Two wheels of a servo's gear train are linked by this small pinion, which runs at 5,328 rpm on a hard pin of 2.285 mm, which stands loose in two bushes. With its lower bush face as zero, it carries a pressed-on 1 mm thick wheel at 0 to 1 mm, which brings 0.11 N m, and drives a 48-tooth wheel (module 0.3, 20°, shift −0.75, tip 14.55 mm) at 1.2 to 2.6 mm, 9 mm away and four times slower. A slower gear on the same pin begins at 2.8 mm. It runs in grease, the shop cannot hone or grind a bore under 3 mm, and 5,000 are needed yearly.

Four to one against 48 teeth means 12 teeth of module 0.3. The shift of +0.75 balances the wheel's and has a second use: it raises the root circle to 3.30 mm. That leaves 0.48 mm of wall round the bore, where unshifted teeth would leave 0.26 mm.

The pinion is turned from stainless steel 420, reamed, hobbed and hardened. As the bore cannot be corrected afterwards, it is reamed to 2.33 mm, 0.045 mm over the pin, so that it still runs free after hardening and after the wheel has squeezed it. Some play is the price.

The teeth run the full 2.8 mm length. Over the lowest 1 mm they are ground down to 4.0 mm, which makes both the seat and the keys for the wheel, and the full teeth above form its stop. No separate collar or key is needed.

The model, in CadQuery:

```python
"""First pinion. z = 0 is the shoulder on which the wheel stops, 1 mm above the lower bush face."""

from math import acos, copysign, cos, pi, radians, sin, tan
import cadquery as cq

FAST_BACKLASH = 0.02
PINION_1 = (0.3, 12, 0.75, 4.55, 20, FAST_BACKLASH)  # module, teeth, shift, tip_d, pressure_angle, backlash
WHEEL_1_Z, WHEEL_1_W = -1, 1
PINION_3_Z = 1.8
STUB_1_D = 4
STUB_CHAMFER = 0.2
PINION_BORE_D = 2.33  # still runs free after hardening, with the wheel pressed on


def polar(radius, angle):
    return radius * cos(angle), radius * sin(angle)


def gear_outline(module, teeth, shift, tip_d, pressure_angle, backlash, z):
    """Involute teeth, one of them on +x."""
    pressure = radians(pressure_angle)
    pitch_r, tip_r = module * teeth / 2, tip_d / 2
    base_r, root_r = pitch_r * cos(pressure), pitch_r - module * (1.25 - shift)
    thickness = module * (pi / 2 + 2 * shift * tan(pressure)) - backlash

    def half_tooth(radius):
        roll = acos(min(base_r / radius, 1))
        return thickness / (2 * pitch_r) + tan(pressure) - pressure - tan(roll) + roll

    radii = [root_r + (tip_r - root_r) * k / 5 for k in range(6)]
    step = 2 * pi / teeth
    outline = cq.Workplane("XY", origin=(0, 0, z)).moveTo(*polar(root_r, -half_tooth(root_r)))
    for middle in (k * step for k in range(teeth)):
        rising = [polar(r, middle - half_tooth(r)) for r in radii]
        falling = [polar(r, middle + half_tooth(r)) for r in reversed(radii)]
        outline = (
            outline.spline(rising[1:], includeCurrent=True)
            .threePointArc(polar(tip_r, middle), falling[0])
            .spline(falling[1:], includeCurrent=True)
            .threePointArc(polar(root_r, middle + step / 2), polar(root_r, middle + step - half_tooth(root_r)))
        )
    return outline.close()


def turned(profile):
    """A solid of revolution about z, from the (diameter, z) corners of its section."""
    return (
        cq.Workplane("XZ")
        .polyline([(d / 2, z) for d, z in profile])
        .close()
        .revolve(360, (0, 0, 0), (0, 1, 0))
    )


def toothed(profile, gear, bottom, top):
    """A turned blank, hobbed between its two end faces."""
    module, teeth, shift, tip_d, pressure_angle, backlash = gear
    outline = gear_outline(module, teeth, shift, tip_d + 0.02, pressure_angle, backlash, bottom)
    return turned(profile).intersect(outline.extrude(top - bottom))


def stub_profile(stub_d, end, shoulder):
    """Ground-down teeth, from their chamfered end to the shoulder on which the wheel stops."""
    return [(stub_d - 2 * STUB_CHAMFER, end), (stub_d, end + copysign(STUB_CHAMFER, shoulder - end)), (stub_d, shoulder)]


shoulder, tip_d = WHEEL_1_Z + WHEEL_1_W, PINION_1[3]
profile = [(PINION_BORE_D, WHEEL_1_Z), *stub_profile(STUB_1_D, WHEEL_1_Z, shoulder), (tip_d, shoulder), (tip_d, PINION_3_Z), (PINION_BORE_D, PINION_3_Z)]

result = toothed(profile, PINION_1, WHEEL_1_Z, PINION_3_Z)
```
